The foot of a display microscope carries everything above its plinth. Datum: optical axis and sole, y to the back.

- Plinth: M6 screws come up at (±48, −105) and (±58, 150), reaching 12 mm in.
- Stage: its front point rests at (0, −128.5), height 226, on an M4 screw, with 60 N down and 15 N sideways.
- Pillar: stands at height 59, 172 mm wide, back to y = 216; M5 threads at (±75, 184) and (±75, 202).
- Focus post: height 59; M5 threads at (36, 68) and (36, 84).
- Focus knob: a 7.95 mm journal turns at (0, 76), its shoulder at height 69, its 16 mm washer 15 mm lower.
- Eyepiece cap: 140 mm wide, y = −243 to −169, height 148; screws at (±54, −206).

Indoors, wiped with ethanol; 200 a year.

Every seat faces up or down, so one casting that draws upward can carry them all. Sand casting in A356 suits 200 a year, where a metal die would not pay; the seats are then milled. The outer sides have 3° of draft.

The foot is a shell with 7 mm walls, open below, so the pillar, post and cap screws go in from underneath. Only the tower's back wall is thicker, 11 to 17 mm from the deck up to its step. Bosses inside take the M6 plinth screws in 16 mm of thread.

The stage's front point stands on a solid column 167 mm tall, tapering from 26 mm at the deck to 18 mm. With a mean diameter of 22 mm, 15 N bends it 15 × 167³ / (3 × 71,000 × 11,500) = 0.03 mm.

The 7 mm deck alone would be too short a bearing for the knob. A boss raised 10 mm, with a 20 mm spot face beneath, gives an 8 mm bore 15 mm long and a square seat for the washer. A shallow groove runs up each side of the tower. It leans and stops 8 mm short of the top, so the sand in it would catch by up to 1 mm as the mould is drawn; the pattern must leave it out, and it is milled after casting.

CAD program (CadQuery, mm):

```python
"""Stand foot; z = 0 is the underside of the plinth, 34 mm below the sole."""

import math
import cadquery as cq

PITCH = {2: 0.4, 2.5: 0.45, 3: 0.5, 4: 0.7, 5: 0.8, 6: 1, 9: 0.5}
CLEAR = {2: 2.4, 2.5: 2.9, 3: 3.4, 4: 4.5, 5: 5.5, 6: 6.6}
SLAB_T = 30
SHEET_T = 4
SOLE, DECK, STEP, SEAM = SLAB_T + SHEET_T, 93, 166, 182
FOOT_PLAN = [(78, -251), (80, 114, 25), (91, 140, 35), (92, 220)]
FOOT_DRAFT, FOOT_R = 3, 13
FOOT_WALL = 7
STOCK = 3
TOWER_BACK = -169
STEP_BACK = -156
CREASE = ((-170, 74), (-186, 174))
PLINTH_SCREWS = [(s * x, y) for x, y in ((48, -105), (58, 150)) for s in (-1, 1)]
PILLAR_SCREWS = [(s * 75, y) for y in (184, 202) for s in (-1, 1)]
CAP_SCREWS = [(s * 54, -206) for s in (-1, 1)]
STAGE_Z = 260
STAGE_W = 235
EAR_L = 22
STAGE_SCREWS = [(x, s * (STAGE_W + EAR_L) / 2) for x, s in ((0, -1), (-40, 1), (40, 1))]
SPINDLE = (0, 76)
SLIDER_W = 30
GUIDE_H = 13
GUIDE_X = SLIDER_W / 2 + GUIDE_H
POST = (16, 28)
POST_SCREWS = [(SPINDLE[0] + GUIDE_X + POST[0] / 2, SPINDLE[1] + y) for y in (-8, 8)]
PEDESTAL, BEARING_L, JOURNAL = 103, 15, 8
KNOB_D = 38
KNOB_WASHER = (16, 8.4, 1.6)


def holes(points, d, z0, z1):
    return cq.Workplane("XY", origin=(0, 0, z0)).pushPoints(points).circle(d / 2).extrude(z1 - z0)


def tapped(points, d, z, depth):
    """Threads that begin at z, drilled three pitches deeper; a negative depth goes down."""
    drilled = depth + math.copysign(3 * PITCH[d], depth)
    return holes(points, d, z, z + depth).union(holes(points, d - PITCH[d], z, z + drilled))


def outline(points):
    """A polygon through (u, v) or (u, v, corner radius)."""
    corners = [p[:2] for p in points]
    shape = cq.Sketch().polygon(corners + corners[:1])
    for u, v, r in (p for p in points if len(p) == 3):
        shape = shape.vertices(cq.selectors.NearestToPointSelector((u, v, 0))).fillet(r).reset()
    return shape


def both_sides(half):
    return half + [(-p[0], *p[1:]) for p in reversed(half)]


def foot_form(wall):
    """The outside of the foot and its tower, or with a wall the room in them."""
    plan = both_sides([(x - wall, y + wall * ((y < -200) - (y > 200)), *r) for x, y, *r in FOOT_PLAN])
    step = [(STEP_BACK - wall - 3, DECK - wall, 12)] if wall else [(STEP_BACK, DECK, 6), (STEP_BACK - 2, STEP, 5), (TOWER_BACK + 1, STEP, 4)]
    side = [(-260, 0), (230, 0), (230, DECK - wall), *step, (TOWER_BACK - wall, SEAM - wall), (-260, SEAM - wall)]
    form = (
        cq.Workplane("XY", origin=(0, 0, SOLE - STOCK))
        .placeSketch(outline(plan))
        .extrude(SEAM, taper=FOOT_DRAFT)
    )
    for y0, y1, r in ((-260, -200, FOOT_R - wall), (190, 230, 5)):
        form = form.edges().filter(lambda e: abs(e.tangentAt(0.5).z) > 0.9 and y0 < e.Center().y < y1).fillet(r)
    form = form.intersect(cq.Workplane("YZ").placeSketch(outline(side)).extrude(100, both=True))
    form = (
        form.edges()
        .filter(
            lambda e: DECK - wall - 1 < e.BoundingBox().zmin < SEAM - wall - 1
            and (abs(e.Center().x) > 30 or e.Center().y > 200)
        )
        .fillet(3)
    )
    if wall:
        form = form.faces(">Z").edges().fillet(2.5)
        for x, y in PLINTH_SCREWS:
            form = form.cut(cq.Solid.makeCone(6.5, 8, DECK - SOLE, cq.Vector(x, y, SOLE - STOCK - 1)))
    else:
        for y, top in ((STAGE_SCREWS[0][1], STAGE_Z + STOCK), (SPINDLE[1], PEDESTAL + STOCK)):  # seats of the stage and the focus knob
            form = form.union(cq.Solid.makeCone(9 + (top - DECK) / 45, 9, top - DECK, cq.Vector(0, y, DECK)))
    # where the cones meet the deck
    return form.edges().filter(lambda e: e.IsClosed() and abs(e.Center().z - (DECK - wall)) < 0.01).fillet(3)


outside, room = foot_form(0), foot_form(FOOT_WALL)
part = outside.cut(room).intersect(
    cq.Workplane("XY", origin=(0, 0, SOLE)).rect(300, 600).extrude(STAGE_Z - SOLE)
)
for s in (-1, 1):
    low, high = (
        cq.Vector(s * (FOOT_PLAN[0][0] + 2 - (z - SOLE) * math.tan(math.radians(FOOT_DRAFT))), y, z)
        for y, z in CREASE
    )
    axis = high - low
    length = axis.Length
    part = part.cut(
        cq.Workplane(cq.Plane(low, axis, axis.cross(cq.Vector(1, 0, 0))))
        .placeSketch(outline([(0, 0), (length, 0), (length, 3, 2.5), (0, 3, 2.5)]))
        .revolve(360, (0, 0, 0), (1, 0, 0))
    )

part = (
    part.cut(tapped(PLINTH_SCREWS, 6, SOLE, 16))
    .cut(tapped(STAGE_SCREWS[:1], 4, STAGE_Z, -11))
    .cut(holes([SPINDLE], KNOB_D, PEDESTAL, PEDESTAL + STOCK))
    .cut(holes([SPINDLE], KNOB_WASHER[0] + 4, PEDESTAL - BEARING_L, PEDESTAL - BEARING_L - STOCK))
    .cut(holes([SPINDLE], JOURNAL, PEDESTAL, PEDESTAL - BEARING_L))
    .cut(holes(PILLAR_SCREWS + POST_SCREWS, CLEAR[5], DECK - FOOT_WALL, DECK))
    .cut(holes(CAP_SCREWS, CLEAR[4], SEAM - FOOT_WALL, SEAM))
)

result = part
```
